Four buttons of a fidget pad need one common return part, 200,000 a year, that also sets how they feel. From the steel plate it lies on, the buttons' undersides are 3.14 mm up at rest, on a 7.7 mm radius at 90° steps; each should travel about 1.2 mm and come back without rattle. Two of them stand over snap domes, 7 mm across, 0.4 mm high and 0.05 mm when flat. Four 1.6 mm pins on a 10.3 mm radius, midway between the buttons, pass through to the plate, and their shoulders clamp at 0.65 mm height; a boss, 4.3 mm across where it passes the mat, stands in the middle, and the space is 27 mm across.

Silicone folds and recovers many times, and compression moulding makes all four keys in one piece, so there are no loose springs to load.

Each key stands on a thin cone with a wall of about 0.5 mm, which folds when pressed; this wall sets the force. The key is moulded 3.34 mm high for a gap of 3.14 mm. The 0.2 mm of preload holds the button up against its stop and keeps it quiet.

Inside each key a pip, 1.8 mm across at its end, ends the stroke. It hangs 1.2 mm above the plate once fitted, and over a flattened dome it lands after 1.15 mm.

The base is 0.8 mm thick and squeezed to 0.65 mm under the pins' shoulders, so it cannot creep. Grooves 1 mm wide and 0.25 mm deep lead from each key to the edge; without them, trapped air would stiffen the stroke.

The model, in CadQuery:

```python
"""Button mat."""

import cadquery as cq

HALF = 10
WALL = 2
INNER = HALF - WALL
CARRIER_W = 26
UPPER_Z = 3.1
BOSS_D = 4.4
KEYS_R = 7.7
FLANGE_T = 1
BUTTON_TRAVEL = 1.2
KEY_PRELOAD = 0.2
KEY_PIP_D = 1.8
PLATE_T = 0.76
MAT_T = 0.8
LOCATOR_R = 10.3
LOCATOR_HOLE = 1.8
MAT_Z = UPPER_Z + PLATE_T


def revolved(*points):
    """An outline of (r, z) points, revolved about z."""
    return cq.Workplane("XZ").polyline(points).close().revolve(360, (0, 0, 0), (0, 1, 0)).val()


key, pip = INNER - FLANGE_T - MAT_Z + KEY_PRELOAD, BUTTON_TRAVEL + KEY_PRELOAD  # as moulded: the buttons preload the keys
mat = (
    cq.Workplane("XY")
    .circle(CARRIER_W / 2)
    .circle(BOSS_D / 2)
    .polarArray(LOCATOR_R, 45, 360, 4)
    .circle(LOCATOR_HOLE / 2)
    .extrude(MAT_T)
)

# keys on thin cones, each with a pip that ends the stroke on the plate
dome = revolved((0, MAT_T), (4.5, MAT_T), (3, 2.3), (3, key), (0, key))
cavity = revolved((0, 0), (3.8, 0), (3.8, MAT_T), (2.3, 2.3), (1.4, 2.3), (KEY_PIP_D / 2, pip), (0, pip))
keys = cq.Workplane("XY").polarArray(KEYS_R, 0, 360, 4)
mat = mat.union(keys.eachpoint(lambda loc: dome.moved(loc)))
mat = mat.cut(keys.eachpoint(lambda loc: cavity.moved(loc)))

# air vents
mat = mat.cut(cq.Workplane("XY").polarArray(KEYS_R + 4.5, 0, 360, 4).box(3, 1, 0.5))

result = mat
```
